- A carer presses this lever to free the gas spring of a wheelchair legrest.
- Datum: its pivot, a 4 mm cross pin in the release head. The head's slot is 8.5 mm wide and runs from 5 mm ahead of the pin to 15 mm behind it.
- The spring's valve pin touches the lever from below, 7 mm behind the pivot and 4 mm below its axis. It opens after 1 mm; the slot allows 13° of turn.
- The axis of a 25 mm upright lies 41 mm behind the pivot when the leg is down; the lever must pass it on the outboard side.
- The hand belongs 70 mm outboard and 55 to 115 mm behind the pivot, clear of a latch peg that reaches 32 mm outboard.
- A push-on grip has a 7.6 mm bore, 40 mm deep.
- Misuse: 100 N on the grip. 3,000 a year, used outdoors.

One bent rod can start in the slot, step round the upright and end in the grip, so no joint is needed. Steel rod of 8 mm fits the 8.5 mm slot, rests on the valve pin and grips the 7.6 mm bore.

It leaves the head rearward, turns outboard ahead of the upright, then rises and runs back to the hand 70 mm out. All three bends have a 12 mm centreline radius, so one bending tool makes them. The 4.1 mm pivot hole is drilled in the first straight, clear of the bends.

At 13° the valve pin moves 7 × sin 13° = 1.6 mm, enough to open it. The hand works about 85 mm from the pivot, twelve times the valve pin's 7 mm.

With 100 N on the grip, the rod at the head's rear face sees about 7 N·m of bending and 7 N·m of twist, or 185 MPa combined. S355 yields at 355. Powder coat keeps off rust. The pivot hole is plugged for coating and greased at assembly, as a coat of 0.06 mm on its wall would leave only 3.98 mm for the 4 mm pin.

The model, in OpenSCAD:

```openscad
/* Release lever. x points forward, y outboard and z up; the origin is the release head's bolt, 7 mm behind the pivot and 23 mm above it. */

$fn = 96;

head_front = 12;
lever_d = 8;
lever_r = 12;
lever_x = 7;
lever_z = -23;
lever_pin = 4;
grip_y = 70; // outboard, so that the hand on it passes the latch peg with room for fingers
lever_path = [
    [head_front, 0, lever_z],
    [-19, 0, lever_z],
    [-19, 48, lever_z],
    [-27, grip_y, 12],
    [-85, grip_y, -23]
];

function unit(v) = v / norm(v);

// Stations [point, direction] around a corner at p, rounded to radius r.
function bend(before, p, after, r) =
    let (
        u = unit(p - before),
        v = unit(after - p),
        turn = acos(u * v),
        inward = unit(v - (u * v) * u),
        start = p - r * tan(turn / 2) * u,
        steps = ceil(turn * $fn / 360)
    )
    [for (i = [0:steps])
        let (a = turn * i / steps)
        [start + r * sin(a) * u + r * (1 - cos(a)) * inward,
         cos(a) * u + sin(a) * inward]];

function rounded_path(path, r) =
    let (last = len(path) - 1)
    concat(
        [[path[0], unit(path[1] - path[0])]],
        [for (i = [1:last - 1]) each bend(path[i - 1], path[i], path[i + 1], r)],
        [[path[last], unit(path[last] - path[last - 1])]]
    );

// One vector square to the path at each station, carried along without twist.
function normals(stations, n, i = 0) =
    i == len(stations) ? [] :
    let (
        t = stations[i][1],
        m = unit(n - (n * t) * t)
    )
    concat([m], normals(stations, m, i + 1));

// A round bar of diameter d along the path, with its corners bent to radius r.
module bent_bar(path, d, r) {
    stations = rounded_path(path, r);
    across = normals(stations, [0, 0, 1]);
    sides = $fn;
    last = len(stations) - 1;

    points = [
        for (i = [0:last], j = [0:sides - 1])
            let (a = 360 * j / sides)
            stations[i][0] + d / 2 * (cos(a) * across[i]
                + sin(a) * cross(stations[i][1], across[i]))
    ];
    skin = [
        for (i = [0:last - 1], j = [0:sides - 1])
            let (
                k = (j + 1) % sides,
                near = i * sides,
                far = near + sides
            )
            each [[near + j, far + j, far + k], [near + j, far + k, near + k]]
    ];
    ends = [
        [for (j = [0:sides - 1]) j],
        [for (j = [sides - 1:-1:0]) last * sides + j]
    ];

    polyhedron(points = points, faces = concat(skin, ends), convexity = 6);
}

// The cylinder that cuts a hole right through, along y.
module cross_hole(d, x = 0, z = 0) {
    translate([x, 0, z])
        rotate([90, 0, 0])
            cylinder(d = d, h = 100, center = true);
}

module lever() {
    difference() {
        bent_bar(lever_path, lever_d, lever_r);
        cross_hole(lever_pin + 0.1, x = lever_x, z = lever_z);
    }
}

lever();
```
